A quadcopter's battery must click into the belly by hand and come out with a pinch, without tools. The bay, open below at z 1 from the ground, is 19.6 by 57.6 mm there, narrows upward by 0.6° a side and ends at z 12.2; on each side a bar 5.6 mm wide, 12.5 mm forward of the bay's centre, has its inner face at x ±12.5 and its top at z 9.5, and below z 7.3 the flank is open from there 14.4 mm forward. The case takes a pouch cell of 16 by 42 by 8 mm that warms in use, and behind it a board of 16.6 by 10.6 mm with its underside at z 4.6 and a socket centred 24.4 mm behind the middle; a lid 1.05 mm thick closes it on top, and 200,000 are needed a year.

Click and pinch call for springs, and ABS can carry them as part of the case, moulded in one shot.

- The case is 19.2 x 57.2 mm, 0.2 mm clear a side, with the bay's own draft. Its top edge is at z 10.9, so the lid stops 0.25 mm under the bay's roof. The cell keeps 0.85 mm to swell.
- Each latch hangs on an arm 12 mm long, 1.6 mm thick and 6 mm high, lying along the case in the open flank. An upright spring in this height would be far shorter and stiffer.
- Pinched 1.1 mm, until it meets the case, the arm takes about 5 N and strains 1.5 x 1.6 x 1.1 / 14.5² = 1.3%.
- The barb catches the bar by 0.6 mm. It sits at the latch's free end, which swings furthest, and so comes about 0.3 mm clear.
- Ledges carry the board, and stops keep the cell off it.
- Six floor slots air the cell only.

The model, in build123d:

```python
"""Battery case."""

from math import radians, tan
from build123d import *

ON = (Align.CENTER, Align.CENTER, Align.MIN)
SIDES = (-1, 1)
WALL = 1
DRAFT = 0.6
BELLY_Z = 1
BAY_Y = 4.5
CATCH_Y = -8
CATCH_X = 12.5
CATCH_Z = 9.5
CASE_L, CASE_W, CASE_TOP, LID_T = 57.2, 19.2, 10.9, 1.05
CASE_FLOOR_Z = BELLY_Z + LID_T
CELL_Y = -6
CASE_VENT, CASE_VENT_PITCH, CASE_VENT_COUNT = (11, 3), 6.4, 6  # in the floor, under the cell only: tabs and board are closed in
LATCH_W, LATCH_T, LATCH_GAP, LATCH_TOP = 5, 1.6, 1.1, 11.8
BARB_W, BARB_HOLD = 2, 0.6  # at the latch's free end, which swings furthest
SPRING_L, SPRING_TOP, SPRING_ROOT = 12, 7, 2  # the latch's arm, along the case
PACK_BOARD, PACK_BOARD_Y, PACK_BOARD_Z = (16.6, 10.6), 22, 4.6
PIN_Y = 24.4


def pair(right):
    return [right, right.mirror(Plane.YZ)]


CASE_LEAN = (CASE_TOP - BELLY_Z) * tan(radians(DRAFT))
LATCH_X, LATCH_Y, BARB_X = CASE_W / 2 + LATCH_GAP, CATCH_Y - BAY_Y, CATCH_X + BARB_HOLD
LEDGE_X, LEDGE_Y, LEDGE_T = 7, PIN_Y, 1.1
VENT_YS = [CELL_Y + (k - (CASE_VENT_COUNT - 1) / 2) * CASE_VENT_PITCH for k in range(CASE_VENT_COUNT)]

lean = lambda z: (z - BELLY_Z) * tan(radians(DRAFT))
inner, outer = lambda z: (LATCH_X + lean(z), z), lambda z: (LATCH_X + LATCH_T + lean(z), z)
tip = (LATCH_X + LATCH_T - 0.1, LATCH_TOP)
with BuildPart() as latch:  # springs out over the shell's catch bar; pinched in through the open flank until it meets the case
    with BuildSketch(Plane.XZ):
        Polygon(inner(BELLY_Z), outer(BELLY_Z), outer(CATCH_Z), tip, inner(LATCH_TOP), align=None)
    extrude(amount=LATCH_W / 2, both=True)
    with BuildSketch(Plane.XZ.offset(-LATCH_W / 2)):
        Polygon(outer(CATCH_Z), (BARB_X, CATCH_Z), (BARB_X, CATCH_Z + 0.45), tip, align=None)
    extrude(amount=BARB_W)
    with BuildSketch(Plane.XZ):
        Polygon(inner(BELLY_Z), outer(BELLY_Z), outer(SPRING_TOP), inner(SPRING_TOP), align=None)
    extrude(amount=SPRING_L + SPRING_ROOT)
    with BuildSketch(Plane.XY.offset(BELLY_Z)):
        with Locations((CASE_W / 2 - 0.5, -SPRING_L)):
            Rectangle(LATCH_GAP + 1, SPRING_ROOT, align=(Align.MIN, Align.MAX))
    extrude(amount=SPRING_TOP - BELLY_Z, taper=DRAFT)
with BuildPart() as case:
    with BuildSketch(Plane.XY.offset(BELLY_Z)):
        RectangleRounded(CASE_W, CASE_L, 1.6)
    extrude(amount=CASE_TOP - BELLY_Z, taper=DRAFT)
    with BuildSketch(Plane.XY.offset(CASE_FLOOR_Z)):
        RectangleRounded(CASE_W - 2 * WALL - 4 * CASE_LEAN, CASE_L - 2 * WALL - 4 * CASE_LEAN, 0.5)
    extrude(amount=CASE_TOP - BELLY_Z, taper=-DRAFT, mode=Mode.SUBTRACT)
    with BuildSketch(Plane.XY.offset(BELLY_Z)):
        with Locations(*[(0, y) for y in VENT_YS]):
            SlotOverall(*CASE_VENT)
    extrude(amount=CASE_FLOOR_Z - BELLY_Z, mode=Mode.SUBTRACT)
    with Locations(*[(side * (LEDGE_X + 0.7), LEDGE_Y, CASE_FLOOR_Z) for side in SIDES]):  # ledges under the board, at the socket's ends
        Box(2.4, LEDGE_T, PACK_BOARD_Z - CASE_FLOOR_Z, align=ON)
    with Locations(*[(side * (LEDGE_X + 0.7), PACK_BOARD_Y - PACK_BOARD[1] / 2 - 0.1 - LEDGE_T / 2, CASE_FLOOR_Z) for side in SIDES]):  # stops between cell and board
        Box(2.4, LEDGE_T, PACK_BOARD_Z + 0.7 - CASE_FLOOR_Z, align=ON)
    with Locations((0, LATCH_Y)):
        add(pair(latch.part))

result = case.part
```
